Digging teeth wear out, so on this backhoe bucket they are replaced in the field with a hammer and punch. You are designing the permanent piece between the bucket's edge and a hollow tooth.

- The bucket's edge is 15 mm wear-resistant plate with a bevelled front.
- The tooth's tip lies 130 mm ahead of the edge. Its back end is 50 mm wide.
- At the tip, up to 14.3 kN pushes straight back or across.
- The tooth must not hang on its fastener when it is pushed.
- Soil, stones and shock; the joint must still come apart when packed with dirt.
- The piece stays on the bucket for life.
- Three to a bucket, 1,200 a year.

A tapered nose in a socket comes loose after the first millimetre, even when packed with dirt, so I build the joint round a wedge. It is 46 mm long, 34 x 31 mm at its root and 30 x 13 mm at its end. Such a shape, 1,200 times a year, suits investment casting in 42CrMo4, with the wedge hardened to 45 HRC.

Behind the wedge is a flat shoulder, 28 mm ahead of the edge. The tooth's rim bears on it, at about 16 MPa under 14.3 kN. The same force across the tip, 102 mm away, makes 270 MPa at the wedge's root and about 380 beside the pin hole.

An upright 8 mm hole, 16 mm ahead of the shoulder, takes a spring pin that only keeps the tooth on and is driven out with a punch. At the back, two legs straddle the edge and reach 70 mm along it for welding. Their slot is 15.4 mm high.

The model, in FreeCAD:

```python
"""Shank."""

from math import asin, atan2, cos, degrees, dist, radians, sin

import FreeCAD as App
import Part
from FreeCAD import Vector

weld_gap = 0.4
edge_t = 15
tooth_w = 50
tooth_len = 130
shoulder_x = 28
wedge_len = 46
wedge_r = 4
wedge_root, wedge_tip = (9, 34, 31), (6, 30, 13)  # height of the middle, width and thickness
roll_pin_d = 8
roll_pin_x = shoulder_x + 16


def polar(at, length, angle):
    return at[0] + length * cos(radians(angle)), at[1] + length * sin(radians(angle))


def heading(a, b):
    return degrees(atan2(b[1] - a[1], b[0] - a[0]))


def outline(corners, place):
    """The closed belt that runs anticlockwise round circles (x, y, radius), put in space by place(x, y)."""
    spans = []
    for a, b in zip(corners, corners[1:] + corners[:1]):
        out = heading(a, b) - 90 - degrees(asin((b[2] - a[2]) / dist(a[:2], b[:2])))
        spans.append((a, b, out))
    belt = []
    for (a, b, out), (_, _, following) in zip(spans, spans[1:] + spans[:1]):
        turn = (following - out) % 360
        start = place(*polar(a, a[2], out))
        end = place(*polar(b, b[2], out))
        middle = place(*polar(b, b[2], out + turn / 2))
        leave = place*polar(b, b[2], following) if False else place(*polar(b, b[2], following))
        belt.append(Part.LineSegment(start, end).toShape())
        belt.append(Part.Arc(end, middle, leave).toShape())
    return Part.Wire(belt)


def tooth_body():
    """Shank and tooth as one."""
    slot = Part.makeBox(102, 2 * tooth_w, edge_t + weld_gap, Vector(-100, -tooth_w, 0))
    slot = slot.makeFillet(2, [e for e in slot.Edges if e.BoundBox.YLength > tooth_w])
    side = outline(
        [(-66, -4, 4), (5, -4, 12), (tooth_len - 2, 3, 2), (5, edge_t + 1, 20), (-66, edge_t + 5, 4)],
        lambda x, z: Vector(x, -tooth_w / 2, z),
    )
    return Part.Face(side).extrude(Vector(0, tooth_w, 0)).cut(slot)


def wedge_section(x, z, w, h):
    y, dz = w / 2 - wedge_r, h / 2 - wedge_r
    return outline(
        [(-y, z - dz, wedge_r), (y, z - dz, wedge_r), (y, z + dz, wedge_r), (-y, z + dz, wedge_r)],
        lambda u, v: Vector(x, u, v),
    )


def wedge():
    sections = [
        wedge_section(x, z, w, h)
        for x, (z, w, h) in ((shoulder_x, wedge_root), (shoulder_x + wedge_len, wedge_tip))
    ]
    body = Part.makeLoft(sections, True, False)
    tip = max(body.Faces, key=lambda f: f.CenterOfMass.x)
    return body.makeFillet(wedge_r / 2, tip.Edges)


def shank_blank():
    tooth = Part.makeBox(tooth_len, 2 * tooth_w, 200, Vector(shoulder_x, -tooth_w, -100))
    z, w, h = wedge_root
    root = App.BoundBox(
        shoulder_x - 0.1, -w / 2 - 0.5, z - h / 2 - 0.5,
        shoulder_x + 0.1, w / 2 + 0.5, z + h / 2 + 0.5,
    )
    blank = tooth_body().cut(tooth).fuse(wedge())
    return blank.makeFillet(wedge_r / 2, [e for e in blank.Edges if root.isInside(e.CenterOfMass)])


roll_pin_hole = Part.makeCylinder(roll_pin_d / 2, 200, Vector(roll_pin_x, 0, -100))

result = shank_blank().cut(roll_pin_hole)
Part.show(result)
```
